A 5-inch quadcopter carries each motor on a separate arm, 125 mm from the craft's centre, and one shape must serve all four corners, either face up, at 8,000 a year. With x outward from the centre and y across, the root meets its three fellows at 90 degrees and is held between two flat plates by M3 screws at (21.6, 0), (28.5, -2) and (29.3, 8.8), the upper plate backing it out to x 42; the motor stands on four M3 screws on a 16 mm circle, or 19 mm for spares, at 45 degrees to the arm, and a key must reach the 4.7 mm screw head in its axis from below. The motor lifts 17.8 N, three leads under a 12 mm wide cover lie on top from x 50 to 100, and a push-on guard must be keyed to the outer end against crashes.

The arm is flat, so I rout it from 5 mm phenolic laminate, which also insulates the leads lying on it. Its lever beyond the upper plate is 83 mm. There it is 14.1 mm wide, and the stress is 17.8 x 83 / (14.1 x 25 / 6) = 25 MPa. It tapers to 12.6 mm near the motor, still wider than the lead cover. With a modulus of 7 GPa, the motor rises about 3.4 mm at full thrust and the arm's end, 21 mm further out, about 4.7 mm, which is the price of this material.

The root ends in two 45 degree faces, set back so that neighbours butt with a little play. A lobe on one side surrounds the offset screw; turning the arm over puts that lobe on the other side, so one part does for all corners.

Four short slots take both motor circles, and a 7 mm hole lets the key through. Just beyond the motor's axis the tip widens round the outer screws, then narrows to an end 146 mm from the centre. Its triangular window takes the guard's key.

CAD program (CadQuery, mm):

```python
"""Arm. Along X from the craft's centre. The roots butt against each other; the lobe on +Y takes the standoff's screw."""

import math
import cadquery as cq

DIAGONAL = 250
REACH = DIAGONAL / 2
ARM_T = 5
M3_CLEAR = 3.2
STACK = 30.5  # flight stack standard, M3
POST_X, POST_Y = 14.5, 27
ARM_SCREW = (28.5, -2)
ARM_ROOT_HALF, ARM_NECK_HALF, ARM_GAP = 7.2, 6.3, 0.1
MOTOR_CIRCLES, SHAFT_CLEAR = (16, 19), 7  # motor mount standard, four M3
ARM_TIP = [(0.5, 9.9, 2), (5, 12.6, 3), (8.8, 10, 3), (12.4, 6, 4), (21, 2.6, 2.2)]  # from the motor axis outward
TIP_WINDOW = [(9.5, -4), (18, 0), (9.5, 4)]


def outline(corners):
    """A closed wire through corners (a, b, radius)."""
    turns = []
    for before, here, after in zip(corners[-1:] + corners[:-1], corners, corners[1:] + corners[:1]):
        p, r = cq.Vector(*here[:2]), here[2]
        a, b = (cq.Vector(*before[:2]) - p).normalized(), (cq.Vector(*after[:2]) - p).normalized()
        half = a.getAngle(b) / 2
        back = r / math.tan(half)
        turns.append((p + a * back, p + (a + b).normalized() * (r / math.sin(half) - r), p + b * back))
    last = turns[-1][2]
    path = cq.Workplane("XY").moveTo(last.x, last.y)
    for start, middle, end in turns:
        path = path.lineTo(start.x, start.y).threePointArc((middle.x, middle.y), (end.x, end.y))
    return path.close()


def on_arm(angle, along, across):
    c, s = math.cos(math.radians(angle)), math.sin(math.radians(angle))
    return (along * c - across * s, along * s + across * c)


head = [(REACH + u, v, r) for u, v, r in [(-11.5, ARM_NECK_HALF, 2), (-8.5, 11, 1.2), (-4, 11, 1.2), (-1.6, 8.2, 1.2), *ARM_TIP]]
root = [(3 + ARM_GAP, 3, 1), (ARM_ROOT_HALF + ARM_GAP, ARM_ROOT_HALF, 1)]
lobe = [(17, ARM_ROOT_HALF, 4), (24, 13, 4), (33, 13, 3), (38, ARM_ROOT_HALF, 4)]

window = outline([(REACH + u, v, 1.2) for u, v in TIP_WINDOW]).extrude(ARM_T)
screws = (
    cq.Workplane("XY")
    .pushPoints([ARM_SCREW, on_arm(-45, POST_X, POST_Y), on_arm(-45, STACK / 2, STACK / 2)])
    .circle(M3_CLEAR / 2)
    .extrude(ARM_T)
)
shaft = cq.Workplane("XY", origin=(REACH, 0, 0)).circle(SHAFT_CLEAR / 2).extrude(ARM_T)
motor_slots = (
    cq.Workplane("XY", origin=(REACH, 0, 0))
    .polarArray(sum(MOTOR_CIRCLES) / 4, 45, 360, 4)
    .slot2D((MOTOR_CIRCLES[1] - MOTOR_CIRCLES[0]) / 2 + M3_CLEAR, M3_CLEAR)
    .extrude(ARM_T)
)

arm = (
    outline(root + lobe + head + [(u, -v, r) for u, v, r in (root + head)[::-1]])
    .extrude(ARM_T)
    .cut(window)
    .cut(screws)
    .cut(shaft)
    .cut(motor_slots)
)

result = arm
```
